- Closes the open side of a worm gearbox and holds one bearing and one seal of its hollow output. 4,000 a year.
- Distances run outward along the output axis from the box's middle plane; angles from the worm's direction.
- Housing: face at 41 mm, bore 134, eight M8 on a 149 circle, the first at 22.5°.
- Bearing 50 x 80 x 16 from 30 to 46, with 0.1 mm end play behind it. Seal 50 x 72 x 8 from 51 to 59.
- Customer's machine: flat face at 57, spigot 95 h8 up to 60, eight M8 on 115, the first at 0°. No oil may escape through these holes.
- Loads: 3.7 kN radial and 1.3 kN axial at the bearing; 365 Nm reaction when the machine holds the box here.
- The 130 mm wheel turns inside, out to 13 mm.
- Warm oil inside; dust and hosing outside.

The cover is a bearing seat, a mounting face and an oil-tight lid in one, so I make it one A380 die casting and turn the fits. At 4,000 a year the die pays.

A spigot of 133.9 mm, 8 mm long, centres it in the housing. Its groove, 131 mm across and 2.7 wide, takes a 2 mm O-ring, squeezed to 1.5. The 6 mm rim takes the eight screws; 365 Nm on the 149 circle is only 0.6 kN each.

The bearing seat ends at 46.1, which gives the end play. The seal's bore is 72, so a shoulder 4 mm wide remains behind the bearing.

The machine's M8 holes are blind, 17 mm deep. Bosses behind them reach 5.5 mm past the drill, so oil can't get out.

Between the holes the outer face is cored 9.5 mm deep. That leaves a floor of 3.5 mm where the casting would otherwise be thick and porous.

The model, in FreeCAD:

```python
"""Output cover."""

import math

import FreeCAD as App
import Part
from FreeCAD import Vector

STOCK, EDGE = 0.5, 0.4  # machining stock on die castings; chamfer of turned edges
PLAY = 0.04
END_PLAY = 0.2  # of a shaft between its two ball bearings
SEAL_LEAD = 1
GROOVE_W = 2.7
GROOVE_DEEP = 1.5
PITCH = {8: 1.25}
BALL = {6010: (50, 80, 16)}  # ISO 15
UP, DOWN = Vector(0, 0, 1), Vector(0, 0, -1)


def polar(radius, angle, z=0):
    return Vector(radius * math.cos(math.radians(angle)), radius * math.sin(math.radians(angle)), z)


def circle_of(d, count, start, z):
    return [polar(d / 2, start + 360 * k / count, z) for k in range(count)]


DRUM_R = 70
JOINT, COVER_TOP, COVER_R, COVER_BORE, COVER_CIRCLE, COVER_END = 41, 47, 76, 134, 149, 33
SIDE_FACE = 57
SIDE_CIRCLE = 115
SIDE_SPIGOT = 95
HUB_END = 60
HUB_SHOULDER = 30
HUB_SEAT = 46
HUB_SEAL = 72
# places, diameter, depth and the tapped length
COVER_HOLES = circle_of(COVER_CIRCLE, 8, 67.5, COVER_TOP), 9, 8
SIDE_TAPS = circle_of(SIDE_CIRCLE, 8, 0, SIDE_FACE), 8, 17, 14


def revolved(points):
    """The solid of a section (r, z), turned about the Z axis."""
    section = [Vector(r, 0, z) for r, z in points]
    return Part.Face(Part.makePolygon(section + section[:1])).revolve(Vector(), UP, 360)


def spigot(inner, d, end, face, rim):
    """The profile over a spigot's end, along it and out across the face that it stands on."""
    r = (d - PLAY) / 2
    return [(inner, end), (r - EDGE, end), (r, end + (EDGE if face > end else -EDGE)), (r, face), (rim, face)]


def within(profile):
    """All between a profile and its axis: the room of a bore."""
    return revolved([(0, profile[0][1]), *profile, (0, profile[-1][1])])


def beyond(profile):
    """The stock outside a spigot's profile."""
    (r0, z0), (r1, z1) = profile[0], profile[-1]
    z = z0 + (2 if z0 > z1 else -2)
    return revolved([(r0, z), *profile, (r1, z)])


def ring(inner, outer, z, high):
    return revolved([(inner / 2, z), (outer / 2, z), (outer / 2, z + high), (inner / 2, z + high)])


def drilled(places, d, depth, thread=0):
    """The room of holes: threads at their major diameter, the core drill beyond."""
    bores = [(d, thread), (d - PITCH[d], depth)] if thread else [(d, depth)]
    return [Part.makeCylinder(bore / 2, deep + STOCK, place + UP * STOCK, DOWN) for place in places for bore, deep in bores]


def meet(r, x, s):
    """The point above the X axis at r from the origin and s from (x, 0)."""
    along = (r * r + x * x - s * s) / (2 * x)
    return Vector(along, math.sqrt(r * r - along * along), 0)


def arc(start, end, centre):
    """The shorter arc between two points."""
    middle = centre + (start + end - centre * 2).normalize() * (start - centre).Length
    return Part.Arc(start, middle, end).toShape()


def rounded(corners, sides, z):
    """A counterclockwise wire with rounded corners, given by the centres of their arcs.

    The side after each corner is (centre, radius); a straight one has None and its distance from the corners' centres.
    """
    lift = Vector(0, 0, z)
    corners = [c + lift for c in corners]
    sides = [(None if centre is None else centre + lift, radius) for centre, radius in sides]
    ends = []
    for a, b, (centre, radius) in zip(corners, corners[1:] + corners[:1], sides):
        if centre is None:
            out = (b - a).cross(UP).normalize() * radius
            ends.append((a + out, b + out))
        else:
            ends.append((centre + (a - centre).normalize() * radius, centre + (b - centre).normalize() * radius))
    edges = []
    for k, (start, end) in enumerate(ends):
        centre = sides[k][0]
        edges.append(arc(ends[k - 1][1], start, corners[k]))
        edges.append(Part.LineSegment(start, end).toShape() if centre is None else arc(start, end, centre))
    return Part.Wire(edges)


def lobed(rim, x, lobe, corner, z):
    """A circle with eight arcs of radius lobe about points at x, in or out of its rim."""
    corners, sides = [], []
    for k in range(8):
        turn = App.Rotation(UP, 22.5 + 45 * k)
        corners += [turn.multVec(Vector(corner.x, -corner.y, 0)), turn.multVec(corner)]
        sides += [(turn.multVec(Vector(x, 0, 0)), lobe), (Vector(), rim)]
    return rounded(corners, sides, z)


def drafted(outline, z, high, taper):
    """A flat shape raised from a height, with draft; outline(inset, z) draws it."""
    inset = abs(high) * math.tan(math.radians(taper))
    return Part.makeLoft([outline(0, z), outline(inset, z + high)], True, True)


def ribs(count, at, long, wide, z, high, taper, corner=0):
    """Blocks in a circle, down from a height, with draft."""
    inset = high * math.tan(math.radians(taper))
    x, y = long / 2, wide / 2
    block = Part.makeWedge(-x, 0, -y, -y + inset, -x + inset, x, high, y, y - inset, x - inset)
    if corner:
        block = block.makeFillet(corner, [e for e in block.Edges if e.BoundBox.YLength > high / 2])
    block.Placement = App.Placement(Vector(at, 0, z), App.Rotation(Vector(1, 0, 0), -90))
    return [block.rotated(Vector(), UP, 360 * k / count) for k in range(count)]


def o_groove(d, z):
    return d - 2 * GROOVE_DEEP, d, z - GROOVE_W / 2, GROOVE_W


SIDE_TURNED = spigot(35, SIDE_SPIGOT, HUB_END, SIDE_FACE, DRUM_R + 1)
SIDE_SEAT, SIDE_FLOOR = BALL[6010][1] - 0.03, HUB_SEAT + END_PLAY / 2  # N7
SIDE_BORED = [
    (SIDE_SEAT / 2 + EDGE, HUB_SHOULDER - STOCK), (SIDE_SEAT / 2, HUB_SHOULDER - STOCK + EDGE), (SIDE_SEAT / 2, SIDE_FLOOR),
    (HUB_SEAL / 2 + EDGE, SIDE_FLOOR), (HUB_SEAL / 2, SIDE_FLOOR + EDGE), (HUB_SEAL / 2, HUB_END + STOCK),
]
SIDE_MOUTH = [(HUB_SEAL / 2 + SEAL_LEAD * math.tan(math.radians(20)), HUB_END), (HUB_SEAL / 2, HUB_END - SEAL_LEAD)]  # 20 degree lead-in
COVER_TURNED, COVER_GROOVE = spigot(60, COVER_BORE - 0.06, COVER_END, JOINT, 84), o_groove(COVER_BORE, 37)


def pocket(inset, z):
    """Half of the pocket between two screw bosses, above the X axis through its ejector pad."""
    r = 0.8
    pad, scallop = Vector(54.2, 0, 0), Vector(76, 0, 0)
    corners = [
        meet(50.5 + r, pad.x, 4.2 + r),
        pad + meet(4.2 + r, scallop.x - pad.x, 18 + r),
        meet(66.3 - r, scallop.x, 18 + r),
        polar(66.3 - r, 22.5 - math.degrees(math.asin((7 + r) / (66.3 - r)))),
        polar(50.5 + r, 22.5 - math.degrees(math.asin((7 + r) / (50.5 + r)))),
    ]
    sides = [
        (pad, 4.2 + inset),  # ejector pads
        (scallop, 18 + inset),
        (Vector(), 66.3 - inset),
        (None, r - inset),
        (Vector(), 50.5 + inset),
    ]
    return rounded(corners, sides, z)


def star(inset, z):
    rim = DRUM_R - 1.2
    return lobed(rim - inset, 76, 15 + inset, meet(rim - 2, 76, 15 + 2), z)


def side_wall():
    """As cast: the scalloped mounting face, spigot and bearing boss that the cover and the housing's back share."""
    half = drafted(pocket, SIDE_FACE + STOCK, -10, 2.5)
    halves = [half, half.mirror(Vector(), Vector(0, 1, 0))]
    pockets = [h.rotated(Vector(), UP, 22.5 + 45 * k) for h in halves for k in range(8)]

    top, inset = HUB_END + STOCK, 9 * math.tan(math.radians(3))
    channels = revolved([(39.7, top), (43.5, top), (43.5 - inset, top - 9), (39.7 + inset, top - 9)])
    channels = channels.cut(ribs(4, 42, 10, 3, top, 9, -3))

    groove = revolved([(44.8, 44), (45.1, 48.7), (48.4, 48.7), (48.7, 44)])
    groove = groove.makeFillet(1, [e for e in groove.Edges if e.BoundBox.ZMin > 48.6 and isinstance(e.Curve, Part.Circle)])

    wall = drafted(star, COVER_TOP, SIDE_FACE + STOCK - COVER_TOP, 2)
    wall = wall.cut(Part.makeCylinder(45, 2 * HUB_END))
    wall = wall.fuse(revolved([
        (39.7, HUB_SHOULDER - STOCK), (39.3, HUB_SEAT - STOCK), (35.7, HUB_SEAT - STOCK), (35.3, HUB_END + STOCK), (47.9, HUB_END + STOCK),
        (48.3, COVER_TOP), (DRUM_R - 0.8, COVER_TOP), (DRUM_R - 0.7, 44), (44.8, 44), (44.4, HUB_SHOULDER - STOCK),
    ])).removeSplitter()
    wall = wall.cut([groove, channels, *pockets])
    wall = wall.fuse(ribs(8, 58.7, 16, 13, 44, 9.5, 3, 3.5))  # bosses behind the M8 holes
    return wall.removeSplitter()


def cover_outline(inset, z):
    x = COVER_CIRCLE / 2
    return lobed(COVER_R - inset, x, 7.6 - inset, meet(COVER_R + 3, x, 7.6 + 3), z)


def output_cover_casting():
    cover = drafted(cover_outline, JOINT - STOCK, COVER_TOP - JOINT + STOCK, 2)
    cover = cover.makeFillet(0.8, [e for e in cover.Edges if e.BoundBox.ZMin > COVER_TOP - 0.1])
    end = Vector(0, 0, COVER_END - STOCK)
    cover = cover.fuse(Part.makeCone(67.3, 67.45, JOINT - COVER_END, end))
    cover = cover.cut(Part.makeCone(62, 61.4, COVER_TOP - COVER_END + STOCK, end))
    return cover.fuse(side_wall()).removeSplitter()


cover = output_cover_casting().cut([
    beyond(SIDE_TURNED), beyond(COVER_TURNED), within(SIDE_BORED), within(SIDE_MOUTH), ring(*COVER_GROOVE),
    *drilled(*COVER_HOLES), *drilled(*SIDE_TAPS),
])

result = cover.removeSplitter()
Part.show(result)
```
